Above the piston on a damper's rod, this part guides and stops a sprung valve plate and passes the 3 kN blow at full extension down into the piston. From the piston's upper face as datum, the rod is a 14 mm pin up to 16 mm, with a 0.8 mm root radius, then 22 mm, with two opposite 3 mm oil holes centred at 21 mm that must stay open however the parts are turned; the plate (32 mm across, 18.3 mm bore, 0.8 mm thick) lifts 1 mm against a spring 24.5 mm outside, 21.3 mm inside and 13 mm long, and the blow arrives through a 22 x 32 x 2 mm washer whose underside is at 65 mm. The rod's chrome may not be grooved, oil must pass freely in the 36 mm cylinder, and 1,500 are needed a year.

With no groove allowed in the rod, the washer needs a column to stand on. I make cup and column one piece, turned from free-cutting steel 11SMnPb30.

The hub is clamped between the piston and the rod's shoulder, with a 14 mm bore chamfered 1 mm to clear the 0.8 mm radius. Its 18 mm end guides the plate, and a step to 20.5 mm at 1.8 mm stops it after 1 mm of lift. The spring fits round the 20.5 mm part and bears on a shoulder at 13.8 mm.

From there a sleeve, 28 mm outside, runs up the 22 mm rod to 65 mm. It leaves a 4 mm gap to the cylinder for oil. A 24 mm groove inside, 6 mm wide, joins the rod's holes to two 3 mm holes in the sleeve at any angle. At that groove 3 kN gives about 20 MPa, and at the 18 mm hub, the weakest section, about 30 MPa.

The part in CadQuery (millimetres):

```python
"""Intake cup. Its hub guides and stops the plate, and its underside seats the spring. Its sleeve braces the rod's pin and carries the washer through which the blow arrives."""

import cadquery as cq

EDGE = 0.3  # turned edges are broken by this
GUIDE_AT = 275
ROD_D = 22
PIN_D = 14
PIN_ROOT = 0.8
PISTON_AT = 184
BYPASS_D = 3
COLLAR_T = 2
TOP_OUT_L = 8
COLLAR_AT = GUIDE_AT - TOP_OUT_L - COLLAR_T
PISTON_L = 16
HUB_D = 18
INTAKE_T, INTAKE_LIFT, INTAKE_ROOM, INTAKE_HUB_L, INTAKE_CUP_D = 0.8, 1, 13, 16, 28
INTAKE_AT = PISTON_AT + PISTON_L
PISTON_SHOULDER = INTAKE_AT + INTAKE_HUB_L
BYPASS_AT = PISTON_SHOULDER + 5

stop, seat = INTAKE_T + INTAKE_LIFT, INTAKE_T + INTAKE_ROOM
bypass, top = BYPASS_AT - INTAKE_AT, COLLAR_AT - INTAKE_AT

cup = (
    cq.Workplane("XZ")
    .polyline([
        (PIN_D / 2, 0),
        (HUB_D / 2, 0),
        (HUB_D / 2, stop),
        (20.5 / 2, stop),
        (20.5 / 2, seat),
        (INTAKE_CUP_D / 2, seat),
        (INTAKE_CUP_D / 2, top),
        (ROD_D / 2, top),
        (ROD_D / 2, INTAKE_HUB_L),
        (PIN_D / 2, INTAKE_HUB_L),
    ])
    .close()
    .revolve(360, (0, 0), (0, 1))
)

# the sleeve's outer edges, its inner lip, and the mouth of the pin's bore
cup = cup.edges(cq.selectors.RadiusNthSelector(-1)).chamfer(EDGE)
cup = cup.faces(">Z").edges(cq.selectors.RadiusNthSelector(0)).chamfer(EDGE)
cup = cup.edges(cq.selectors.RadiusNthSelector(0)).edges(">Z").chamfer(PIN_ROOT + 0.2)

# joins its holes to the rod's, however it is turned
groove = (
    cq.Workplane("XY", origin=(0, 0, bypass - BYPASS_D))
    .circle((ROD_D + 2) / 2)
    .extrude(2 * BYPASS_D)
)
cross_holes = (
    cq.Workplane("YZ", origin=(0, 0, bypass))
    .circle(BYPASS_D / 2)
    .extrude(50, both=True)
)

result = cup.cut(groove).cut(cross_holes)
```
